The harness arch of a balance treadmill ends in a level frame above the walker. Your part closes that frame at the rear and carries the rope's anchor.

Datum: the part's middle; y across the machine, z up. Two side beams come from the front at y = ±340, centred on z = 0. They are steel tubes, 40 wide and 80 high, with a 4 wall, and the frame is welded. The corners must be closed, for everyone in the room looks up at them.

M12 bolts pass vertically at y = 0 and ±295, each in a steel pipe, 21.3 outside, that takes its squeeze. The middle one holds the anchor, whose eyes hang 135 in front and behind.

A fall pulls on one eye with 5.3 kN, plumb or leaning 30°. We build 60 a year.

Matching the side beams settles the section: tube 40 x 80 x 4, on edge. Both ends are mitred at 45° on the saw, so the corners close without caps. The tube is 720 long outside and 680 between the side beams' middles.

The worst place is the middle, where a bolt hole weakens the tube. Taken as hinged at the corners, it bears 5.3 kN x 0.68 m / 4 = 900 N m, or 90 MPa with the hole counted. A rope leaning 30° to the rear gives about 120. The eye's offset twists each half with 358 N m, or 16 MPa of shear. S355 bears this easily.

Three holes of 21.5 go through top and bottom walls, for pipes that are welded in. The beam is powder coated with the finished arch.

The model, in build123d:

```python
"""Rear beam, drawn along x from the middle of the side beam at the brief's y = -340; here y points to the front, and z up."""

import math
from functools import cache
from build123d import *

X = Vector(1, 0, 0)


def tan(angle):
    return math.tan(math.radians(angle))


LEG = (80, 40, 6, 8)
LEG_Y = 340
TOP_TUBE = (LEG[1], LEG[0], 4, LEG[3])
SLEEVE_HOLE = 21.5
SIDE_EYE_Y = 295
SLEEVE_Y = (-SIDE_EYE_Y, 0, SIDE_EYE_Y)


def section(tube):
    w, h, wall, r = tube
    with BuildSketch() as outline:
        if r:
            RectangleRounded(w, h, r)
            RectangleRounded(w - 2 * wall, h - 2 * wall, r - wall, mode=Mode.SUBTRACT)
        else:
            Rectangle(w, h)
            Rectangle(w - 2 * wall, h - 2 * wall, mode=Mode.SUBTRACT)
    return outline.sketch


def sawn(outline, length, start=(0, 0), end=(0, 0)):
    """Adds a length of stock along x from 0; each end is cut at (mitre, bevel)."""
    extrude(Plane.YZ.offset(-100) * outline, amount=length + 200, dir=X)
    for x, (mitre, bevel), keep in ((0, start, Keep.TOP), (length, end, Keep.BOTTOM)):
        split(bisect_by=Plane((x, 0, 0), z_dir=(1, -tan(mitre), -tan(bevel))), keep=keep)


@cache
def make_rear_beam():
    with BuildPart() as tube:
        sawn(section(TOP_TUBE), 2 * LEG_Y, (45, 0), (-45, 0))
        with Locations(*[(LEG_Y + y, 0) for y in SLEEVE_Y]):
            Hole(SLEEVE_HOLE / 2)
    return tube.part


result = make_rear_beam()
```
